- Drives the first belt stage of a door drive, at 3530 rpm.
- Datum: the motor shaft's free end, z = 0, z toward the motor.
- Shaft: 7.97 mm, with a flat 2.97 mm from the axis over the first 19 mm.
- Belt: HTD 3M, 15 mm wide, at z 2 to 17. It turns a 60-tooth pulley 53.2 mm away, 3.33 times slower, whose only flange lies on the z = 0 side.
- Fitting: the motor is lowered with the pulley on it, free end first, through a 25 mm opening and into the waiting belt, which then has 3.7 mm of slack.
- Loads: 1.05 N m peak; 130 N on the shaft.
- Quantity: 6,000 a year.

A ratio of 3.33 against 60 teeth means 18 teeth. The belt wraps about 136° of them, nearly seven, so the peak pull of 122 N is only some 18 N a tooth.

Pressed and sintered steel gives teeth, flange and flatted bore in one stroke, with no hobbing or broaching. The press allows one flange, at one end. I put it on the motor's side, opposite the large pulley's, so the two together keep the belt on.

The flange is 21 mm across, above the belt and small enough for the 25 mm opening. At the free end the teeth taper by 0.9 mm in radius over 1.5 mm. This nose finds its way into the slack belt, which the fitter can't see.

The toothed face is 16 mm, 1 mm more than the belt. About 3 mm of steel remains between bore and tooth grooves. The flat carries the torque, and retaining compound holds the pulley on.

The part in FreeCAD (millimetres):

```python
"""Motor pulley. Its flange is on top, its tapered nose below z = 0, which here lies 1.5 above the shaft's free end."""

import math
import FreeCAD as App
import Part
from FreeCAD import Vector

B608 = (8, 22, 7, 12.5, 4)
FLAT_X = 3
HTD3 = (3, 0.38, 0.8, 0.92, 0.84, 1.15, 0.1)
MOTOR_TEETH = 18
PULLEY_FLANGE_T = 1.5
FIRST_FACE = 16
PUNCH_LAND = 0.2
NOSE_L, NOSE_TAPER = 1.5, 0.9  # leads the motor pulley into its belt
MOTOR_FLANGE_D = 21


def polar(radius, angle):
    return Vector(radius * math.cos(math.radians(angle)), radius * math.sin(math.radians(angle)), 0)


SHAFT_EDGE = 0.3


def pitch_radius(teeth, profile):
    return teeth * profile[0] / (2 * math.pi)


def pulley_face(teeth, profile, first=0.0):
    """A toothed pulley's outline, with a groove at the angle first."""
    _, land, _, root, shoulder, height, play = profile
    pitch_r = pitch_radius(teeth, profile)
    spot = lambda k, along, depth: polar(pitch_r - land - depth, first + 360 * k / teeth + math.degrees(along / pitch_r))
    edges = []
    for k in range(teeth):
        start = spot(k, -root - 1.5 * play, 0)
        left = spot(k, -shoulder - 1.5 * play, 0.4 * height)
        right = spot(k, shoulder + 1.5 * play, 0.4 * height)
        end = spot(k, root + 1.5 * play, 0)
        edges += [
            Part.LineSegment(start, left).toShape(),
            Part.Arc(left, spot(k, 0, height + play), right).toShape(),
            Part.LineSegment(right, end).toShape(),
            Part.Arc(end, spot(k + 0.5, 0, 0), spot(k + 1, -root - 1.5 * play, 0)).toShape(),
        ]
    return Part.Face(Part.Wire(edges))


def flatted_bore(length):
    """The flatted bore, reaching length each way from z = 0."""
    bore = Part.makeCylinder(B608[0] / 2, 2 * length, Vector(0, 0, -length))
    flat = Part.makeBox(B608[0], B608[0], 2 * length, Vector(FLAT_X, -B608[0] / 2, -length))
    return bore.cut(flat)


def pressed_lead_in(bore, z):
    """A bore's chamfer as a punch forms it, going down from z and ending in a flat."""
    r = bore / 2 + PUNCH_LAND
    return Part.makeCone(r + SHAFT_EDGE, r, SHAFT_EDGE, Vector(0, 0, z), Vector(0, 0, -1))


land = pitch_radius(MOTOR_TEETH, HTD3) - HTD3[1] - PUNCH_LAND
top = FIRST_FACE + PULLEY_FLANGE_T

face = pulley_face(MOTOR_TEETH, HTD3, 180 / MOTOR_TEETH)
face.translate(Vector(0, 0, -NOSE_L))
pulley = face.extrude(Vector(0, 0, NOSE_L + FIRST_FACE))

# the cone's seam is turned into a groove, so that it splits no tooth
nose = Part.makeCone(land - NOSE_TAPER, land, NOSE_L, Vector(0, 0, -NOSE_L))
around_nose = Part.makeCylinder(land + 1, NOSE_L, Vector(0, 0, -NOSE_L)).cut(nose)
around_nose.rotate(Vector(0, 0, 0), Vector(0, 0, 1), 180 / MOTOR_TEETH)
pulley = pulley.cut(around_nose)

flange = Part.makeCylinder(MOTOR_FLANGE_D / 2, PULLEY_FLANGE_T, Vector(0, 0, FIRST_FACE))
pulley = pulley.fuse(flange).removeSplitter()
pulley = pulley.cut(flatted_bore(top))
pulley = pulley.cut(pressed_lead_in(B608[0], top))

result = pulley
Part.show(result)
```
